We need the lid of a pouch cell vacuum chamber, 200 a year, without paying for a permanent mould. Datum: middle of its rim's front edge, shut; y back, z up.

- **Floor:** flat, with a 6 mm sealing cord on a 328 x 277 rectangle with 20 mm corners, from y 6. At -95 kPa air presses with 8.6 kN.
- **Contents:** a clamp screw reaches y 32, z 34. A beam 270 long has its top edges at y 108, z 163 and y 134, z 178. A wedge 300 wide stands on the floor from y 148 to 268; its rear face leans forward to its top edge at y 236, z 54.
- **Window:** a sealed pane, 200 x 115, in front; the operator sees through 162 x 77.
- **Hinge:** two lugs 36 wide on the rear wall, x ±110; pin at y 301, z 18. It opens 40°.
- **Cylinders:** one pivots on each side at y 118, z 58, on a 28 mm collar, with 345 N.
- **Small parts:** gas manifold 56 x 42 on the rear at z 100; magnet 5 x 3 in the rim at (-166, 5.5); hose clips, each on an M4 screw, on both sides at y 217, z 46 and on the rear at x ±120, z 112; earth strap on an M4 screw on the rear at x -152, z 34.

Electrolyte vapour gets inside. A shelf hangs 490 above the rim.

Cut from solid, 340 x 289 x 195 mm would be a 52 kg billet for a lid of about 11 kg. Sand casting in A356 needs only a pattern and a core box. The outside is machined for its seats. The room stays as cast, with 1.5° draft and 6 mm corners, and epoxy seals the pores against vacuum.

- **Front:** leans back 24°, because the contents do. It also turns the window up to the operator.
- **Roof:** 12 mm. As a strip across its 168 mm, it sees 0.75 x 0.095 x 168² / 12² = 14 MPa.
- **Front wall:** 12 mm at the rim and about 14 mm round the window opening, to be proved under full vacuum.
- **Rear wall:** 17 mm. The lugs' M6 holes are drilled 13 mm deep and must stay blind, or they leak.
- **Sides:** 15 mm, with a rib 30 mm wide and 10 mm high inside at each cylinder. The M8 hole there is 21 mm deep and would break through the plain wall.

CAD program (CadQuery, mm):

```python
"""Lid. A cast box, machined outside and sealed with epoxy, from the middle of its rim's front edge. Shut, it clears the clamp screw at all its settings."""

import math
import cadquery as cq

PITCH = {3: 0.5, 4: 0.7, 5: 0.8, 6: 1, 8: 1.25, 10: 1.5}  # ISO 261
BASE_FOOT = (38, 32, 20, 6, 5.6)
BASE_H = 70
BASE_FOOT_H = BASE_FOOT[2]
BASE_TOP = BASE_FOOT_H + BASE_H
FLOOR_T = 20
FLOOR_Z = BASE_TOP + FLOOR_T
GROOVE_W = 3.4
GROOVE_H = 1.9
RING_R = 10
LID_SWITCH_AT = (-166, 21.5)
LID_W, LID_D, LID_H, LID_FRONT, LID_SETBACK = 340, 289, 195, 16, 87
LID_WALL, LID_FRONT_WALL, LID_REAR_WALL, LID_ROOF, LID_DRAFT = 15, 12, 17, 12, 1.5  # side, front and rear walls, roof; draft in degrees
LID_CORNER = 6  # a core leaves round inside corners
LID_LEAN = math.degrees(math.atan2(LID_SETBACK, LID_H))
LID_RIB, RIB_R, RIB_FILLET = (30, 10), 5, 4  # carries the swivel screw's thread
WINDOW_THREAD, LUG_THREAD, SWIVEL_THREAD, WALL_THREAD = 6.2, 10, 17.5, 9.2  # depths, all blind
SPOT_FACE_D, SPOT_FACE = 28.5, 1.5  # for a trunnion's collar
MAGNET_AT = (LID_SWITCH_AT[0], LID_SWITCH_AT[1] - LID_FRONT)
MAGNET_HOLE = (5.1, 3.2)
WINDOW_W = 200
WINDOW_H = 115
WINDOW_R = 8
WINDOW_RING, WINDOW_LAP, WINDOW_EDGE = 14, 19, 6.5  # from the pane's edge: ring, opening, screws
WINDOW_SCREWS = [(x, s * (WINDOW_H / 2 - WINDOW_EDGE)) for s in (-1, 1) for x in (-81, -27, 27, 81)] + [(s * (WINDOW_W / 2 - WINDOW_EDGE), y) for s in (-1, 1) for y in (-38, 0, 38)]
HINGE_X = 110
HINGE_Z = 128
LUG_SCREWS = [(-10, 26), (10, 26)]  # across, above the pin
EYE_Y = 134
EYE_Z = 118
SWIVEL_RISE = 50
MANIFOLD_Z = 100
MANIFOLD_SCREWS = [(-20, 0), (20, 0)]
SIDE_CLIP = (220, 34)
SIDE_CLIP_RISE = 15
REAR_CLIP_X = 120
HOSE_CLIP_REACH = 12
STRAP_X = -152
STRAP_Z = 34
SIDES = (-1, 1)

LID_FACE = cq.Plane(origin=(0, LID_SETBACK / 2, LID_H / 2), xDir=(1, 0, 0), normal=(0, -LID_H, LID_SETBACK))
LID_REAR = cq.Plane(origin=(0, LID_D, 0), xDir=(-1, 0, 0), normal=(0, 1, 0))  # seen from behind, z up
SWIVEL_ON_LID = (EYE_Y - LID_FRONT, EYE_Z + SWIVEL_RISE - FLOOR_Z)
SWIVEL_SEATS = [cq.Plane(origin=(s * LID_W / 2, *SWIVEL_ON_LID), xDir=(0, 1, 0), normal=(s, 0, 0)) for s in SIDES]
LUG_SEATS = [(s * HINGE_X + x, HINGE_Z - FLOOR_Z + z) for s in SIDES for x, z in LUG_SCREWS]
CLIP_RISE = math.radians(SIDE_CLIP_RISE)
SIDE_CLIPS = [cq.Plane(origin=(s * LID_W / 2, *SIDE_CLIP), xDir=(0, s * math.cos(CLIP_RISE), s * math.sin(CLIP_RISE)), normal=(s, 0, 0)) for s in SIDES]
CLIP_SCREW = (0, HOSE_CLIP_REACH)
REAR_SEATS = [
    *[(x, MANIFOLD_Z + z) for x, z in MANIFOLD_SCREWS],
    *[(s * REAR_CLIP_X, MANIFOLD_Z + HOSE_CLIP_REACH) for s in SIDES],
    (-STRAP_X, STRAP_Z),
]
MAGNET_SEAT = cq.Plane(origin=(*MAGNET_AT, 0), xDir=(1, 0, 0), normal=(0, 0, -1))


def drilled(body, plane, points, d, depth):
    return body.copyWorkplane(cq.Workplane(plane)).pushPoints(points).hole(d, depth)


def tapped(body, plane, points, d, depth):
    """A blind thread, drilled three pitches deeper."""
    return (
        body.copyWorkplane(cq.Workplane(plane))
        .pushPoints(points)
        .cboreHole(round(d - PITCH[d], 1), d, depth, depth + 3 * PITCH[d])
    )


def sunk(width, depth, radius, deep):
    """A rounded rectangle sunk into the lid's face."""
    outline = cq.Sketch().rect(width, depth).vertices().fillet(radius)
    return cq.Workplane(LID_FACE).placeSketch(outline).extrude(-deep)


def band(width, depth, radius, across, deep):
    """A band of even width along a rounded rectangle."""
    outer = sunk(width + across, depth + across, radius + across / 2, deep)
    return outer.cut(sunk(width - across, depth - across, radius - across / 2, deep))


def frustum(low, high):
    """A block with four leaning sides between two levels, each a height, half its width, its front and its rear."""
    side = (
        cq.Workplane("YZ")
        .polyline([(low[2], low[0]), (low[3], low[0]), (high[3], high[0]), (high[2], high[0])])
        .close()
        .extrude(low[1] + high[1], both=True)
    )
    front = (
        cq.Workplane("XZ")
        .polyline([(-low[1], low[0]), (low[1], low[0]), (high[1], high[0]), (-high[1], high[0])])
        .close()
        .extrude(low[3] + high[3], both=True)
    )
    return side.intersect(front)


def lid_room():
    """The room in the lid, as it is cast: drafted, with round corners and a rib on each side wall."""
    deep, slope = LID_H - LID_ROOF, LID_SETBACK / LID_H
    lean = math.tan(math.radians(LID_DRAFT))
    front = LID_FRONT_WALL / math.cos(math.radians(LID_LEAN))
    (swivel_y, swivel_z), (rib_w, rib_h) = SWIVEL_ON_LID, LID_RIB
    rib_foot = swivel_z - rib_w / 2
    hollow = frustum(*[(z, LID_W / 2 - LID_WALL - z * lean, front + z * (slope + lean), LID_D - LID_REAR_WALL - z * lean) for z in (0, deep)])
    ridge = frustum(*[(z, LID_WALL + rib_h + z * lean, swivel_y - half, swivel_y + half) for z in (rib_foot, LID_H) for half in [rib_w / 2 + (z - swivel_z) * lean]])
    rib = ridge.edges("not >Z").fillet(RIB_R)
    hollow = hollow.edges("not <Z").fillet(LID_CORNER)
    ribs = rib.translate((-LID_W / 2, 0, 0)).union(rib.translate((LID_W / 2, 0, 0)))
    skin = hollow.shells().val()

    def at_rib_root(edge):
        """Whether an edge runs where a rib meets the wall or the roof."""
        middle = cq.Vertex.makeVertex(*edge.positionAt(0.5).toTuple())
        return skin.distance(middle) < 1e-3 and ribs.val().distance(middle) < 1e-3

    return hollow.cut(ribs).edges().filter(at_rib_root).fillet(RIB_FILLET)


room = lid_room()
groove = band(WINDOW_W - 2 * WINDOW_RING, WINDOW_H - 2 * WINDOW_RING, RING_R, GROOVE_W, GROOVE_H)
lid = (
    cq.Workplane("YZ")
    .polyline([(0, 0), (LID_D, 0), (LID_D, LID_H), (LID_SETBACK, LID_H)])
    .close()
    .extrude(LID_W / 2, both=True)
    .cut(room)
    .cut(sunk(WINDOW_W - 2 * WINDOW_LAP, WINDOW_H - 2 * WINDOW_LAP, WINDOW_R, LID_WALL + 1))
    .cut(groove)
)
lid = tapped(lid, LID_FACE, WINDOW_SCREWS, 4, WINDOW_THREAD)
for seat in SWIVEL_SEATS:
    lid = tapped(lid, seat, [(0, 0)], 8, SWIVEL_THREAD)
    lid = drilled(lid, seat, [(0, 0)], SPOT_FACE_D, SPOT_FACE)
lid = tapped(lid, LID_REAR, LUG_SEATS, 6, LUG_THREAD)
lid = tapped(lid, LID_REAR, REAR_SEATS, 4, WALL_THREAD)
for clip in SIDE_CLIPS:
    lid = tapped(lid, clip, [CLIP_SCREW], 4, WALL_THREAD)
lid = drilled(lid, MAGNET_SEAT, [(0, 0)], *MAGNET_HOLE)

result = lid
```
